This sheet builds the toothed cups of a stepper rotor. Yearly need: 1,360,000.

The cups sit in pairs on a shaft of 23.96 mm, with a ring magnet of 44 mm outside diameter between the two. The shaft has one straight groove along it, 4 mm wide and 1.8 mm deep. Across each magnet, the teeth of one cup must face the gaps of the other, that is, lie half a pitch round. Cups are bonded to the shaft.

Outside runs a stator of 48.2 mm bore, with teeth at a pitch of 7.2° and gaps 1.8 mm wide between them. The air gap is 0.1 mm a side, and the bonded rotor can be ground. Torque peaks at 10 N m over the whole rotor. Teeth pass the poles at up to 1,250 a second. We would rather not pay for two dies.

One die is enough if the sheet is not symmetric about its key. The bore has a single tab, and the tooth gaps start a quarter pitch to one side of it. Turn a cup over, and the gaps lie a quarter pitch to the other side: half a pitch apart, as the magnet needs.

The sheet has 50 teeth at 7.2° to match the stator, with elliptical gaps 1.8 mm wide and 1.2 mm deep. Their floors lie at 22.8 mm radius, so the magnet, 22 mm in radius, stays inside them.

Electrical steel of 0.35 mm keeps eddy loss low at 1,250 Hz. Stamping also half-shears four 2 mm pegs that lock the sheets into a cup. The tab is 3.9 mm wide in the 4 mm groove, and all tabs are held against one flank while the adhesive cures. The die leaves 0.1 mm on the teeth, and grinding the cured rotor brings it to 48 mm.

The part in CadQuery (millimetres):

```python
"""Rotor lamination."""

import cadquery as cq

DIMPLE_D, DIMPLE_H = 2, 0.2  # half-sheared interlocks
ROTOR_SHEET = 0.35
ROTOR_D, TEETH, GAP_W, GAP_DEPTH = 48, 50, 1.8, 1.2
TOOTH_PITCH = 360 / TEETH
ROTOR_DIMPLE_R = 20.7
ROTOR_BORE = 24
TAB_W, TAB_H = 3.9, 1.6


def interlocks(radius, sheet, end):
    """Pegs on the rear of a sheet, and the pits in its front that they were pushed from. A stack's end sheet is pierced there instead."""
    def studs(z, height):
        return (
            cq.Workplane("XY", origin=(0, 0, z))
            .polarArray(radius, 45, 360, 4)
            .circle(DIMPLE_D / 2)
            .extrude(height)
        )
    return (None, studs(0, sheet)) if end else (studs(sheet, DIMPLE_H), studs(0, DIMPLE_H))


def rotor_gaps():
    """A quarter pitch off the tab, so that a cup turned over lies half a tooth on."""
    return (
        cq.Workplane("XY")
        .polarArray(ROTOR_D / 2, 0.25 * TOOTH_PITCH, 360, TEETH)
        .ellipse(GAP_DEPTH, GAP_W / 2)
        .extrude(ROTOR_SHEET)
    )


def keyed_bore():
    tab = (
        cq.Workplane("XY", origin=(ROTOR_BORE / 2, 0, 0))
        .rect(2 * TAB_H, TAB_W)
        .extrude(ROTOR_SHEET)
        .edges("|Z")
        .fillet(0.3)
    )
    return cq.Workplane("XY").circle(ROTOR_BORE / 2).extrude(ROTOR_SHEET).cut(tab)


end = False

pegs, pits = interlocks(ROTOR_DIMPLE_R, ROTOR_SHEET, end)
sheet = (
    cq.Workplane("XY")
    .circle(ROTOR_D / 2)
    .extrude(ROTOR_SHEET)
    .cut(keyed_bore())
    .cut(rotor_gaps())
)
if pegs:
    sheet = sheet.union(pegs)

result = sheet.cut(pits)
```
